A hanging glass lifter turns on a spindle that is vertical with the pane flat and level with the pane upright. This part keeps the swivel bar on the spindle's top end, and the whole load hangs through it.

- Bar: flat top, 56 mm wide, with a 40 mm bore. It rests below on the spindle's collar, 50 mm across with a 1 mm chamfer.
- Spindle: fills the bore and ends 0.5 mm below the bar's top. Two M10 threads, 20 mm deep, lie 10 mm either side of its axis.
- Load: with the pane flat, 4.6 kN pulling the spindle down out of the bar; with the pane upright, 3.9 kN across the spindle, about 105 mm below the bar.
- Room above the bar: 60 mm across and 25 mm high, screw heads included.
- Rain and site dust. 300 a year.

The spindle stops 0.5 mm short of the bar's top, so a plain disc pulled down by the two screws bears on the bar alone and clamps it against the collar. At 54 mm across, the disc overlaps the 40 mm bore by 7 mm all round and stays within the bar's width.

It is weakest on the line through both holes. Half the load acts about 15 mm from that line: 2.3 kN × 14.6 mm / 770 mm³ = 44 MPa at 12 mm thickness. With the pane upright, the load tips the spindle about its collar's edge, 24 mm from the axis. Without help from the bore, that pulls on the disc with 3.9 kN × 105 mm / 24 mm = 17 kN, which makes 160 MPa. The screws' preload weighs more: 10 kN in each makes about 190 MPa, which C45 carries, and the 20 kN of both keep the bar from tipping off the collar. So they are tightened to a set torque. With M10 heads 10 mm tall, the stack is 22 mm high and fits.

The disc is turned, its two 11 mm holes are drilled in a jig, both rims get a 1 mm chamfer, and zinc keeps the rain off.

The part in CadQuery (millimetres):

```python
"""Spindle cap."""

import cadquery as cq

CLEAR = {3: 3.4, 4: 4.5, 5: 5.5, 6: 6.6, 8: 9, 10: 11}
CAP_D = 54
CAP_THICK = 12
CAP_SCREW_X = 10

result = (
    cq.Workplane("XY")
    .circle(CAP_D / 2)
    .extrude(CAP_THICK)
    .faces("<Z or >Z")
    .edges()
    .chamfer(1)
    .pushPoints([(-CAP_SCREW_X, 0), (CAP_SCREW_X, 0)])
    .circle(CLEAR[10] / 2)
    .cutThruAll()
)
```
